This upper hull half carries the flight gear of a palm-size six-rotor toy. Datum: floor and craft centre; arms every 60° from -90°; mm.

- Lower half: meets at z 15.8; its 1.4 x 4 screws rise 26 along each arm, 1.8 right.
- Motors: 6 x 15 cans, 45 out, front faces z 22.7, noses 2.2 across, inserted from below; 0.13 N lift each.
- Propellers: undersides z 24.4. Arms 2, 4 and 6 turn clockwise and need marking.
- Guards: seated at z 18.8 round each motor, one 1.4 screw 5 outward of it; must not turn.
- Circuit board: underside z 16.3, 0.8 thick; 1.6 holes 13 out at ±60°, ±120°; aerial up to z 22.6.
- Battery socket: 5.9 wide, top z 16.3, leaves at +x.
- Motor leads: two 0.8 wires to sockets 18.5 along, 2 left; kept above the joint.
- Dry use; 100,000 a year.

Everything hangs from this piece, so it must be stiff, light and able to hold small screws. Injection-moulded ABS with a 0.9 mm wall does that.

Each motor gets a collar with a 6.1 mm bore. Three crush ribs on a 5.8 mm circle grip the can, and a 1 mm cap takes the lift. The collar is open on its outer side, so the mould's halves meet there and no slide is needed. The flats this leaves also stop the guard from turning.

The dome rises to z 27 and clears the aerial. Under it, two bosses take the board's screws and two pegs locate it. In each arm, two forks with 1.45 mm slots pinch the 1.6 mm pair of leads and hold it above the joint. The first fork grows from the hull screw's boss. A notch in the rim clears the battery socket by 0.3 mm. Low pips mark the clockwise collars.

The model, in CadQuery:

```python
"""Upper shell."""

import math
import cadquery as cq

ARMS = 6
FIRST_ARM = -90
ARM_ANGLES = [FIRST_ARM + k * 360 / ARMS for k in range(ARMS)]
MOTOR_R = 45
WALL = 0.9
DRAFT = 1
SHUT_DRAFT = 3  # in the collars' windows, where the mould's halves shut on each other
SEAM_Z = 15.8
VALLEY_R = 22.5  # where two arms meet
TIP_R = 54
ARM_OUTLINE = [(23, 7.9), (28, 5.6), (33, 4.8), (38, 5.3), (44, 6.2), (49.5, 5.4), (52.9, 3)]  # along the arm, half width
RIBS = 25
RIB_ENDS = [0, 16, 26.5, 33, 38, 42, 44, 45, 45.6]  # where the ribs meet the arm's middle, in even steps from valley to tip
CROWN_Z = 27
DECK_Z = 18.6
DOME_R = 41.5
UPPER_SHOULDER = [9, 7.5, 4.8, 3.8, 3.1, 2.6, 2.4, 2.4, 2.4]  # width of the rounded flank, from valley to tip
UPPER_ROOM_SHOULDER = [8.2, 6.7, 4, 2.9, 2.2, 1.7, 1.5, 1.5, 1.5]
UPPER_FLANK = [(0, 0), (0.03, 0.45), (0.2, 0.85), (0.55, 1), (1, 1)]  # its control points, as parts of width and height
SEAT_Z = 18.8
SEAT_D = 9.6
COLLAR_D = 8.6
COLLAR_DRAFT = 3
COLLAR_TOP_Z = 23.7
COLLAR_OPEN = 1.4  # the collar is open beyond this, outward from the motor's axis
CAP_D = 6.8
CAP_HOLE_D = 2.6
SLEEVE_D = 8.1
MOTOR_BORE, BORE_DRAFT = 6.1, 0.7  # under the cap
CRUSH_D, CRUSH_RIB_D, CRUSH_L = 5.8, 0.8, 2.9  # three crush ribs grip the 6 mm can
CRUSH_ANGLES = [-75, 75, 180]
PIP_D, PIP_H = 1.2, 0.25  # marks the clockwise collars and propellers
CAP_PIP_R = 2.6
SCREW_D = 1.4
PILOT_D = 1.1
BOSS_D = 3
GUARD_SCREW = 5  # outward from the motor's axis
SHELL_SCREW = (26, -1.8)  # along and across the arm, out of the leads' way
MOTOR_Z = 22.7  # the can's front face
SOCKET_SIDE = 2
FORKS = [(SHELL_SCREW[0], SOCKET_SIDE), (34, 0)]  # along and across the arm
FORK_SLOT, FORK_MOUTH, FORK_LEAD_IN = 1.45, 2.2, 0.6  # the slot pinches the pair by 0.15
LUG_D = 4.5
BOARD_T = 0.8
BOARD_Z = 16.3
POST_R = 13
SCREW_POSTS, PEG_POSTS = [120, 300], [60, 240]
PEG_D = 1.4
POWER_JACK_WIDTH = 5.9  # BT2.0; the housing's size is estimated
PORT_PLAY = 0.3  # round that header


def polar(r, angle, z=0):
    return (r * math.cos(math.radians(angle)), r * math.sin(math.radians(angle)), z)


def slope(degrees):
    return math.tan(math.radians(degrees))


def turned(*points):
    """A solid of revolution about z, from its (radius, z) profile."""
    return cq.Workplane("XZ").polyline(points).close().revolve(360, (0, 0, 0), (0, 1, 0))


def pin(d, z0, z1, draft=DRAFT):
    """A round pin or boss, d across at z0, that narrows toward z1."""
    return turned((0, z0), (d / 2, z0), (d / 2 - abs(z1 - z0) * slope(draft), z1), (0, z1))


def flared(length, width, z0, z1):
    """A rectangular block that widens upward by the bore's draft."""
    growth = 2 * (z1 - z0) * slope(BORE_DRAFT)
    return (
        cq.Workplane("XY", origin=(0, 0, z0))
        .rect(length, width)
        .workplane(offset=z1 - z0)
        .rect(length + growth, width + growth)
        .loft(ruled=True)
    )


def beyond(origin, normal):
    """A block that fills the space on the outer side of a plane."""
    return cq.Workplane(cq.Plane(origin, (0, 1, 0), normal)).rect(30, 30).extrude(20)


def crown(r):
    """Height of the upper shell's top."""
    return DECK_Z + (CROWN_Z - DECK_Z) * max(1 - (r / DOME_R) ** 2.3, 0) ** 2


def blend(values, t):
    """A smooth run through evenly spaced values, for t from 0 to 1."""
    v = [2 * values[0] - values[1], *values, 2 * values[-1] - values[-2]]
    k = min(int(t * (len(values) - 1)), len(values) - 2)
    s = t * (len(values) - 1) - k
    a, b, c, d = v[k:k + 4]
    return b + s * (c - a + s * (2 * a - 5 * b + 4 * c - d + s * (3 * (b - c) + d - a))) / 2


def bezier(points, t):
    n = len(points) - 1
    return [sum(math.comb(n, k) * t ** k * (1 - t) ** (n - k) * p[i] for k, p in enumerate(points)) for i in (0, 1)]


def rim_points(inset):
    """The seam's outline from valley to tip, moved inward."""
    half = 180 / ARMS
    points = [cq.Vector(*p) for p in (polar(VALLEY_R, half), *ARM_OUTLINE, (TIP_R, 0))]
    tangents = [cq.Vector(*polar(1, half - 90)), cq.Vector(0, -1, 0)]
    line = cq.Edge.makeSpline(points, tangents=tangents, scale=False)
    steps = [k / (RIBS - 1) for k in range(RIBS)]
    return [line.positionAt(t) + line.tangentAt(t).cross(cq.Vector(0, 0, 1)) * inset for t in steps]


def in_plane(item, plane):
    points = [item.Center(), *(v.Center() for v in item.Vertices())]
    return all(abs((p - plane.origin).dot(plane.zDir)) < 1e-3 for p in points)


def valley_planes():
    return [cq.Plane((0, 0, 0), (0, 0, 1), polar(1, side * (90 + 180 / ARMS))) for side in (1, -1)]


def all_round(arm):
    """Six such arms as one solid."""
    planes = valley_planes()
    faces = [f for f in arm.faces().vals() if not any(in_plane(f, plane) for plane in planes)]
    turns = [f.rotate(cq.Vector(0, 0, 0), cq.Vector(0, 0, 1), a) for a in ARM_ANGLES for f in faces]
    return cq.Workplane(obj=cq.Solid.makeSolid(cq.Shell.makeShell(turns)).fix().clean())


def skin(shoulders, base_z, inset=0, wall=0):
    """One arm along +x, from its outline at base_z to the crown; with wall, the room inside it."""

    def top(r):
        return crown(r) - wall * math.hypot(1, crown(r + 0.5) - crown(abs(r - 0.5)))

    ribs = []
    for k, (rim, inner) in enumerate(zip(rim_points(inset), rim_points(inset + 1))):
        t = k / (RIBS - 1)
        way = cq.Vector(blend(RIB_ENDS, t), 0, 0) - rim
        run, way = way.Length, way.normalized()
        width = blend(shoulders, t) / way.dot(inner - rim)

        def spot(d, rise):
            p = rim + way * d
            return cq.Vector(p.x, p.y, base_z + (top(p.Length) - base_z) * rise)

        curves = [[spot(width * d, rise) for d, rise in (bezier(UPPER_FLANK, i / 8) for i in range(9))],
                  [spot(width + (run - width) * i / 5, 1) for i in range(6)]]
        ribs.append(cq.Wire.assembleEdges(
            [cq.Edge.makeSpline(c, parameters=[float(i) for i in range(len(c))]) for c in curves]))
    half = [f for f in cq.Solid.makeLoft(ribs).Faces() if f.geomType() != "PLANE"]  # without the flat ends
    faces = [*half, *(f.mirror("XZ") for f in half)]
    hub = cq.Vector(0, 0, base_z)
    spoke = cq.Edge.makeLine(hub, rim_points(inset)[0] + hub)
    edges = [*(e for f in faces for e in f.Edges()), spoke, spoke.mirror("XZ"),
             cq.Edge.makeLine(hub, cq.Vector(0, 0, top(0)))]
    flats = [cq.Face.makeFromWires(cq.Wire.assembleEdges([e for e in edges if in_plane(e, plane)]))
             for plane in (cq.Plane((0, 0, base_z), (1, 0, 0), (0, 0, 1)), *valley_planes())]
    return cq.Workplane(obj=cq.Solid.makeSolid(cq.Shell.makeShell([*faces, *flats])).fix())


def collar_opening(draft, motor_x=0):
    """The space beyond the plane at which a collar opens outward."""
    return beyond((motor_x + COLLAR_OPEN, 0, MOTOR_Z), (1, 0, slope(draft)))


def collar():
    """The hood over one motor, with the seat for its guard."""
    hood = (
        pin(COLLAR_D, SEAT_Z, COLLAR_TOP_Z, COLLAR_DRAFT)
        .faces(">Z").edges().fillet(0.55)
        .cut(collar_opening(BORE_DRAFT))
    )
    seat = cq.Workplane("XY", origin=(0, 0, SEAT_Z))
    cap = seat.circle(CAP_D / 2).extrude(COLLAR_TOP_Z - SEAT_Z).faces(">Z").edges().fillet(0.35)
    lug = seat.center(GUARD_SCREW, 0).circle(LUG_D / 2 - 0.45).extrude(-0.9)
    return hood.union(cap).union(seat.circle(SEAT_D / 2).extrude(-0.9).union(lug))


def motor_pocket():
    """The ribbed bore that grips the can, the hole for its nose, and the window on the outer side."""
    low = SEAM_Z - 0.5
    rib = turned((0, 0), (CRUSH_RIB_D / 2, 0), (CRUSH_RIB_D / 2, 0.7 - CRUSH_L), (0.1, -CRUSH_L), (0, -CRUSH_L))
    rim = CAP_D / 2 + 0.02
    sill = rim + (MOTOR_Z - SEAT_Z) * slope(SHUT_DRAFT)
    window = turned((0, low), (sill + (SEAT_Z - low) * slope(BORE_DRAFT), low), (sill, SEAT_Z),
                    (rim, MOTOR_Z), (0, MOTOR_Z)).intersect(collar_opening(-BORE_DRAFT))
    r, nose = MOTOR_BORE / 2, CAP_HOLE_D / 2
    mouth = r + (MOTOR_Z - SEAM_Z - 0.5) * slope(BORE_DRAFT)
    bore = turned((0, low), (mouth + 0.3, low), (mouth + 0.3, SEAM_Z), (mouth, SEAM_Z + 0.5), (r, MOTOR_Z),
                  (nose, MOTOR_Z), (nose - 0.02, COLLAR_TOP_Z), (0, COLLAR_TOP_Z))
    pocket = window.union(bore)
    for a in CRUSH_ANGLES:
        pocket = pocket.cut(rib.translate(polar((CRUSH_D + CRUSH_RIB_D) / 2, a, MOTOR_Z)))
    return pocket


def pilot(mouth_z, end_z):
    """Pilot hole for a thread-forming screw, with its lead-in."""
    way = math.copysign(1, end_z - mouth_z)
    return turned((0, mouth_z), (SCREW_D / 2 + 0.05, mouth_z), (PILOT_D / 2 + 0.02, mouth_z + way * 0.3),
                  (PILOT_D / 2 + 0.02 - abs(end_z - mouth_z) * slope(BORE_DRAFT), end_z), (0, end_z))


def upper_arm_outside():
    return (
        skin(UPPER_SHOULDER, SEAM_Z)
        .union(collar().translate((MOTOR_R, 0, 0)))
        .cut(pilot(SEAT_Z, SEAM_Z).translate((MOTOR_R + GUARD_SCREW, 0, 0)))
    )


def fork(start, end):
    # A cross rib with a slot that holds a motor's two leads above the seam while the hull is closed
    low, throat = SEAM_Z - 1, SEAM_Z + FORK_LEAD_IN
    rib = flared(WALL + 0.1, end - start, low, CROWN_Z).translate((0, (start + end) / 2, 0))
    top = FORK_SLOT / 2 - (CROWN_Z - throat) * slope(BORE_DRAFT)
    side = [(FORK_MOUTH / 2, low), (FORK_MOUTH / 2, SEAM_Z), (FORK_SLOT / 2, throat), (top, CROWN_Z)]
    slot = cq.Workplane("YZ").polyline(side + [(-y, z) for y, z in reversed(side)]).close().extrude(WALL, both=True)
    return rib.cut(slot)


def upper_arm_room():
    # What is hollow under one arm of the upper shell, round the motor's sleeve, two bosses and two forks
    low = SEAM_Z - 1
    fittings = (
        pin(SLEEVE_D + 0.1, SEAT_Z, low).translate((MOTOR_R, 0, 0))
        .cut(collar_opening(-BORE_DRAFT, MOTOR_R))
        .union(pin(BOSS_D + 0.1, SEAT_Z, low).translate((MOTOR_R + GUARD_SCREW, 0, 0)))
        .union(pin(BOSS_D + 0.2, crown(SHELL_SCREW[0]), low).translate((*SHELL_SCREW, 0)))
        .union(fork(SHELL_SCREW[1] - SOCKET_SIDE, 6).translate((*FORKS[0], 0)))  # from the screw's boss to the flank
        .union(fork(-6, 6).translate((*FORKS[1], 0)))  # from flank to flank
    )
    return (
        skin(UPPER_ROOM_SHOULDER, SEAM_Z - 0.2, inset=WALL, wall=WALL)
        .cut(fittings)
        .union(motor_pocket().translate((MOTOR_R, 0, 0)))
    )


def shell_pilot():
    return pilot(SEAM_Z, crown(SHELL_SCREW[0]) - WALL - 0.2).translate((*SHELL_SCREW, 0))


def board_posts():
    # Four posts under the dome: two cored bosses take screws, two thin ribs end in pegs
    seat_z, root_z = BOARD_Z + BOARD_T, crown(POST_R) - WALL / 2
    above_mid_wall = beyond((0, 0, root_z), (crown(POST_R - 0.5) - crown(POST_R + 0.5), 0, 1))
    boss = (
        pin(BOSS_D + 0.2, CROWN_Z, seat_z, BORE_DRAFT)
        .cut(above_mid_wall)
        .cut(pilot(seat_z, root_z - WALL / 2))
    )
    peg = (
        flared(BOSS_D, WALL + 0.02, seat_z, CROWN_Z)
        .union(pin(PEG_D + 0.25, CROWN_Z, BOARD_Z - 0.4, BORE_DRAFT))
        .cut(above_mid_wall)
    )
    return [post.translate((POST_R, 0, 0)).rotate((0, 0, 0), (0, 0, 1), a)
            for post, angles in ((boss, SCREW_POSTS), (peg, PEG_POSTS)) for a in angles]


def plug_relief():
    # A notch in the upper shell's rim over the battery's socket
    return (
        cq.Workplane("XY", origin=(VALLEY_R, 0, SEAM_Z - 0.1))
        .box(5, POWER_JACK_WIDTH + 2 * PORT_PLAY, BOARD_Z + PORT_PLAY - SEAM_Z + 0.1, centered=(True, True, False))
    )


def collar_pips():
    # A pip on the cap of each clockwise motor, to match those on its propeller
    pip = pin(PIP_D, 0, PIP_H, 40)
    return [pip.translate(polar(MOTOR_R - CAP_PIP_R, a, COLLAR_TOP_Z)) for a in ARM_ANGLES[1::2]]


arm = upper_arm_outside().cut(upper_arm_room()).cut(shell_pilot())
shell = all_round(arm)
for detail in board_posts() + collar_pips():
    shell = shell.union(detail)

result = shell.cut(plug_relief())
```
